When a cleaner spills disinfectant while filling a robot, it collects in a well in the lid, just above the tank. The liquid must not get between the two. The well's floor and the tank's flat top are 5.5 mm apart once the lid is on, give or take a millimetre.

Take the filler's axis as datum, x to the rear. The filler's cap is 64 mm across and passes a 66 mm hole in the well's floor. At (22, 59) an overflow pipe, 12 mm across, stands 2 mm out of the tank; a 10 mm hole in the floor lies over it, and spills must drain there. Flat surface ends 35 mm behind the datum. The lid comes off for each service and must seal again. 300 robots a year.

A gap that varies by a millimetre and opens at each service suits a soft closed-cell foam, which needs little force and soaks up nothing. It is 8 mm thick and is squeezed to 5.5 mm, or 31%. At a gap of 6.5 mm it is still squeezed by 1.5 mm.

One piece seals both openings, so there is no joint between them to leak. Round the filler it is a ring with a 66 mm bore, matching the floor's hole, and a 7 mm wide rim. An arm, 26 mm wide, reaches out to the pipe, where a 13 mm hole leaves 0.5 mm round it and 6.5 mm of foam outside that. The arm's round end stops 35 mm behind the filler's axis, just on the flat. The ring reaches 40 mm, so its rear edge runs past the flat and is squeezed least there; that is its weak place.

The outline is flat with square edges, so it is cut from sheet.

CAD program (CadQuery, mm):

```python
"""Filler seal. It seals the well to the tank round the filler and round the overflow pipe."""

import math

import cadquery as cq

WELL_HOLE = 66
OVERFLOW_AT = (136, 59)
SPILL_D = 12
FILLER_X = 114
FILLER_SEAL_W, FILLER_SEAL_T = 7, 8  # foam between tank and well, 5.5 as fitted

pipe = (OVERFLOW_AT[0] - FILLER_X, OVERFLOW_AT[1])
slot_d = SPILL_D + 2 * FILLER_SEAL_W

seal = (
    cq.Workplane("XY")
    .circle(WELL_HOLE / 2 + FILLER_SEAL_W)
    .extrude(FILLER_SEAL_T)
    .moveTo(pipe[0] / 2, pipe[1] / 2)
    .slot2D(math.hypot(*pipe) + slot_d, slot_d, math.degrees(math.atan2(pipe[1], pipe[0])))
    .extrude(FILLER_SEAL_T)
    .moveTo(0, 0)
    .circle(WELL_HOLE / 2)
    .moveTo(*pipe)
    .circle(SPILL_D / 2 + 0.5)
    .cutBlind(FILLER_SEAL_T)
)

result = seal
```
